The trunk skin of an outdoor dinosaur figure comes on as two halves from the sides, past legs that already stand, which leaves a hole under the belly that this part fills. From the middle of the hip beam the hole reaches 285 mm left, 255 right, 280 forward and 180 back, and inside it a removable service panel needs an opening that reaches 205 left, 85 right, 185 forward and 125 back. Two 76 mm leg tubes pass through the skin at the hole's edges, about 315 left and 65 forward, and 270 right and 80 back; the trunk's inside is lowest about 140 back, where an 8 mm steel hoop lies across it, pressed 1 mm into the foam, as another does 200 forward, rain that gets in must leave, and 30 are needed a year.

To match the skin around it, this is the same self-skinning foam, poured in a mould in its final colour and glued into the hole. It is a ring: 80 mm wide on the left, 170 on the right, 95 in front and 55 behind. Its outer and inner edges are vertical, so but for the notches at the leg tubes it leaves the mould straight down and goes into the trunk straight up, and it lets the panel drop out the same way.

The wall fills the space between the skin's line and the trunk's inside, about 50 mm at the front and 70 to 80 at the rear. Each leg tube cuts a shallow notch in the edge, with 0 to 5 mm of clearance round the tube. The notches lean with the tubes, by 29° on the left and 23° on the right, and overhang by up to about 25 mm. So the mould needs a loose block for each, which comes out with the frame, and the soft foam is pressed in by as much to pass the tubes. Two 16 mm drains go through the rear bar, 140 mm behind the hip beam and 30 mm either side of the middle. That is close to the lowest point inside, and centred under the hoop that lies there, so each drain opens 4 mm on both sides of the hoop. Only 10 mm further back they would open behind it alone, and about 6 mm of water could stand ahead of the hoop, over the panel's joint. The other hoop, across the front bar 200 mm ahead of the hip beam, would dam about 6 mm of water too. So that bar has a 16 mm drain of its own, centred under the hoop and 30 mm right of the middle. As the floor is lowest in the middle, up to about 2 mm of water stays there. Each drain leaves 7 mm of foam before the panel's opening.

The part in CadQuery (millimetres):

```python
"""Belly frame, in its place on the figure: x to the left, y to the back, z up from the ground. The middle of the hip beam is at (0, 50, 1760)."""

import math
import cadquery as cq

NECK_Y = -1200
TAIL_Y = 600
BASE_TUBE = {"type": "box", "w": 60, "h": 120, "wall": 2, "r": 4}
CAGE_TUBE = {"type": "box", "w": 40, "h": 40, "wall": 3, "r": 4}
LEG_TUBE = {"type": "tube", "d": 76, "wall": 4}
CAGE_LOW = 1810
CAGE_HALF = CAGE_TUBE["w"] / 2
CAGE_UNDER = CAGE_LOW - CAGE_HALF
HIP_X = 245
HIP_Y = 50
HIP_Z = CAGE_UNDER - BASE_TUBE["w"]
LEG_NODES = {1: [(440, -130, 1250), (HIP_X, HIP_Y, HIP_Z)],  # knee, hip
             -1: [(-295, 230, 1300), (-HIP_X, HIP_Y, HIP_Z)]}
BODY_ROWS = [
    (-1900, 283, 1590, 1980, 2490, 1.8, 2.1), (-1780, 280, 1605, 1960, 2486, 1.8, 2.1), (-1640, 278, 1617, 1930, 2474, 1.7, 2.1), (-1500, 268, 1638, 1920, 2418, 1.7, 2.1),
    (-1380, 260, 1620, 1920, 2345, 1.9, 2.1), (-1230, 268, 1560, 1915, 2312, 2.1, 2.1), (-1100, 298, 1510, 1900, 2355, 2, 2.3),
    (-950, 345, 1475, 1890, 2438, 1.85, 2.5), (-800, 395, 1458, 1900, 2520, 1.8, 2.4), (-560, 452, 1440, 1930, 2590, 1.85, 2.2),
    (-300, 462, 1400, 1950, 2598, 2.1, 2.2), (0, 415, 1350, 1980, 2595, 2.2, 2), (200, 385, 1325, 2020, 2585, 2.2, 1.9),
    (400, 348, 1420, 2060, 2558, 2.2, 2), (650, 295, 1640, 2100, 2510, 2.2, 2.2), (900, 245, 1770, 2115, 2455, 2.2, 2.3),
    (1150, 212, 1830, 2120, 2410, 2.2, 2.3), (1550, 180, 1872, 2112, 2352, 2.2, 2.3), (2000, 155, 1918, 2120, 2322, 2.2, 2.3),
    (2400, 128, 2010, 2182, 2353, 2.2, 2.2), (2800, 88, 2182, 2292, 2402, 2.1, 2.1), (3170, 55, 2368, 2435, 2502, 2, 2),
    (3400, 31, 2505, 2542, 2578, 2, 2), (3455, 19, 2548, 2568, 2588, 2, 2), (3472, 6, 2569, 2575, 2581, 2, 2)]
SPINE_SWAY = [(-1780, 0), (500, 0), (980, 45), (1550, 160), (2000, 345), (2400, 525), (2800, 738), (3472, 1096)]  # y, x: the tail sweeps to the left
SCALE_RISE = 0.15  # height of a scale, as a share of its radius
TRUNK_ROOM = [(-1400, 206, 1668, 1935, 2260), (-1250, 220, 1620, 1925, 2272), (-1100, 240, 1562, 1900, 2292), (-950, 280, 1522, 1890, 2365),
              (-800, 340, 1502, 1900, 2448), (-490, 414, 1478, 1935, 2540), (-150, 402, 1425, 1965, 2555), (190, 348, 1395, 2010, 2542),
              (335, 322, 1455, 2045, 2526), (650, 258, 1690, 2100, 2470), (960, 202, 1826, 2115, 2408)]
TAIL_SCARFS = (330, 200, 145)
GLUE_LINE = 0.04
BELLY_WAY, DRAIN_D = ((-255, 285), (-230, 230)), 16  # the way in for the thigh tubes, in x and y, which the belly frame closes
DRAINS = ((-30, 190), (30, 190), (-30, -150))  # x and y; each is centred under a hoop, and opens on both sides of it
HATCH = ((-85, 205), (-135, 175))  # between the thighs, under the tail drive


def blend(rows, s):
    """The row at s, on curves that pass through the given rows and never overshoot them."""
    k = min(max(sum(r[0] <= s for r in rows) - 1, 0), len(rows) - 2)

    def rate(i):
        a, b = rows[(i := min(max(i, 0), len(rows) - 2))], rows[i + 1]
        return [(v - u) / (b[0] - a[0]) for u, v in zip(a, b)]

    def slope(i):
        return [2 * p * q / (p + q) if p * q > 0 else 0 for p, q in zip(rate(i - 1), rate(i))]

    h = rows[k + 1][0] - rows[k][0]
    t = (s - rows[k][0]) / h
    return [(1 + 2 * t) * (1 - t) ** 2 * a + t * (1 - t) ** 2 * h * p + t * t * (3 - 2 * t) * b + t * t * (t - 1) * h * q
            for a, b, p, q in zip(rows[k], rows[k + 1], slope(k), slope(k + 1))]


def spread(points, count, pace=None):
    """count + 1 points at even steps along a line of points."""
    run = [0]
    for k, (a, b) in enumerate(zip(points, points[1:])):
        run.append(run[-1] + math.dist(a, b) * (pace[k] if pace else 1))
    spots = []
    for k in range(count + 1):
        s = run[-1] * k / count
        spots.append((min(sum(r <= s for r in run), len(run) - 1) - 1, s))
    return [[u + (v - u) * (s - run[i]) / (run[i + 1] - run[i]) for u, v in zip(points[i], points[i + 1])] for i, s in spots]


def oval(middle, half, low, mid, high, above, below, count):
    """count points round a section, from the middle of its low side."""
    side, pace = [], []
    for k in range(121):
        s, c = math.sin(k * math.pi / 120), -math.cos(k * math.pi / 120)
        n, h = (above, high - mid) if c > 0 else (below, mid - low)
        r = (abs(s) ** n + abs(c) ** n) ** (-1 / n)
        side.append((half * r * s, mid + h * r * c))
        pace.append(min(max(4 * h / (high - low) - 0.3, 4 * r * s - 2.2, 0.35), 1))  # few points on the flat inside a mouth
    side = spread(side, count // 2, pace)
    return [(middle + a, b) for a, b in side] + [(middle - a, b) for a, b in side[-2:0:-1]]


def stations(ring, start, end):
    """Places of the sections ring(s), so close that the scales on them are about as long as wide."""
    places = [start + (end - start) * k / 60 for k in range(61)]
    rings = [ring(s) for s in places]
    steps = [sum(map(math.dist, a, b)) / len(a) / max(2 * sum(map(math.dist, a, a[1:])) / len(a), 10) for a, b in zip(rings, rings[1:])]
    return [s for s, in spread([(s,) for s in places], round(sum(steps)), steps)]


def cross_ring(rows, y, count):
    """Points round the figure at y."""
    return [(x, y, z) for x, z in oval(blend(SPINE_SWAY, max(y, 0))[1], *blend(rows, y)[1:], count)]


def skinned(rings, rise=0):
    """A solid through numbered rings of points, of which each gives every other one, turn about. It is paved with six-sided scales, each raised to its crown."""
    first, last = min(rings), max(rings)
    count = len(rings[first])
    points = {(i, j): cq.Vector(*p) for i, ring in rings.items() for j, p in enumerate(ring)}
    crowns = {}
    for i in range(first + 1, last):
        middle = cq.Vector(*(sum(v) / count for v in zip(*rings[i])))
        for j in range(3 * (i % 2), count, 6):
            rim = [points[i + a, (j + b) % count] for a, b in ((-1, -1), (-1, 1), (0, 2), (1, 1), (1, -1), (0, -2))]
            spans, crown = [rim[k] - rim[k + 3] for k in range(3)], points[i, j]
            out = spans[0].cross(spans[1] + spans[2]) * (1 / (2 * math.sqrt(3) * max(span.Length for span in spans)))  # as long as the scale's smaller radius
            crowns[i, j] = crown + out * math.copysign(rise * (1 + 0.2 * math.sin(7 * i * i + j * j)), out.dot(crown - middle))
    points.update(crowns)
    outlines = [[points[i, j] for j in range(i % 2, count, 2)] for i in (first, last)]
    for i in rings:
        for j in range(i % 2, count, 2):
            for near in (i - 1, i + 1):
                if first <= near <= last:
                    outlines.append([points[near, (j + 1) % count], points[i, (j + 2) % count], points[i, j]])
    faces = [cq.Face.makeFromWires(cq.Wire.makePolygon(outline, close=True)) for outline in outlines]
    return cq.Solid.makeSolid(cq.Shell.makeShell(faces))


def egg_arcs(half, low, mid, high):
    """The radii of the eight 45 degree arcs that make an egg-shaped hoop, from its bottom."""
    c = math.sqrt(0.5)
    (r0, r1), (r3, r2) = [((half * c - h * (1 - c)) / (2 * c - 1), (h * c - half * (1 - c)) / (2 * c - 1)) for h in (mid - low, high - mid)]
    return [r0, r1, r2, r3, r3, r2, r1, r0]


def egg(half, low, mid, high, each=9):
    """Points (x, z) round that shape."""
    points = [(0, low)]
    for k, r in enumerate(egg_arcs(half, low, mid, high)):
        (x, z), a = points[-1], k * math.pi / 4
        points += [(x + r * (math.sin(b) - math.sin(a)), z - r * (math.cos(b) - math.cos(a))) for b in (a + j * math.pi / 4 / each for j in range(1, each + 1))]
    return points[:-1]


def body_skin(start, end, count):
    """The scaled skin round the belly, with count / 6 scales round it, as they fall between start and end in y."""
    places = stations(lambda y: cross_ring(BODY_ROWS, y, count), start, end)
    reach = BELLY_WAY[1][1] + 90
    return skinned({i: cross_ring(BODY_ROWS, y, count) for i, y in enumerate(places) if abs(y) < reach}, SCALE_RISE)


def body_room(rows):
    return skinned({i: [(x + blend(SPINE_SWAY, max(y, 0))[1], y, z) for x, z in egg(*size)] for i, (y, *size) in enumerate(rows)})


def thigh_way(side):
    """The room for the thigh tube."""
    knee, hip = (cq.Vector(*node) for node in LEG_NODES[side])
    return cq.Solid.makeCylinder(LEG_TUBE["d"] / 2 + 2, (hip - knee).Length, knee, hip - knee)


(left, right), (front, back) = BELLY_WAY
(hatch_left, hatch_right), (hatch_front, hatch_back) = HATCH

# turned to keep their seams off the edges in the room's floor
drains = (
    cq.Workplane(cq.Plane(origin=(0, 0, 1200), xDir=(0, 1, 0), normal=(0, 0, 1)))
    .pushPoints([(y, -x) for x, y in DRAINS])
    .circle(DRAIN_D / 2)
    .extrude(400)
)

frame = (
    cq.Workplane("XY", origin=(0, 0, 1100))
    .moveTo((left + right) / 2, (front + back) / 2)
    .rect(right - left, back - front)
    .moveTo((hatch_left + hatch_right) / 2, (hatch_front + hatch_back) / 2)
    .rect(hatch_right - hatch_left + GLUE_LINE * 2, hatch_back - hatch_front + GLUE_LINE * 2)
    .extrude(HIP_Z - 1100)
    .intersect(cq.Workplane(obj=body_skin(NECK_Y, TAIL_Y + TAIL_SCARFS[0] + 10, 204)), clean=False)
    .cut(cq.Workplane(obj=body_room(TRUNK_ROOM)), clean=False)
    .cut(drains, clean=False)
    .cut(cq.Workplane(obj=thigh_way(1)), clean=False)
    .cut(cq.Workplane(obj=thigh_way(-1)), clean=False)
)

result = cq.Workplane(obj=max(frame.solids().vals(), key=lambda piece: piece.Volume()))
```
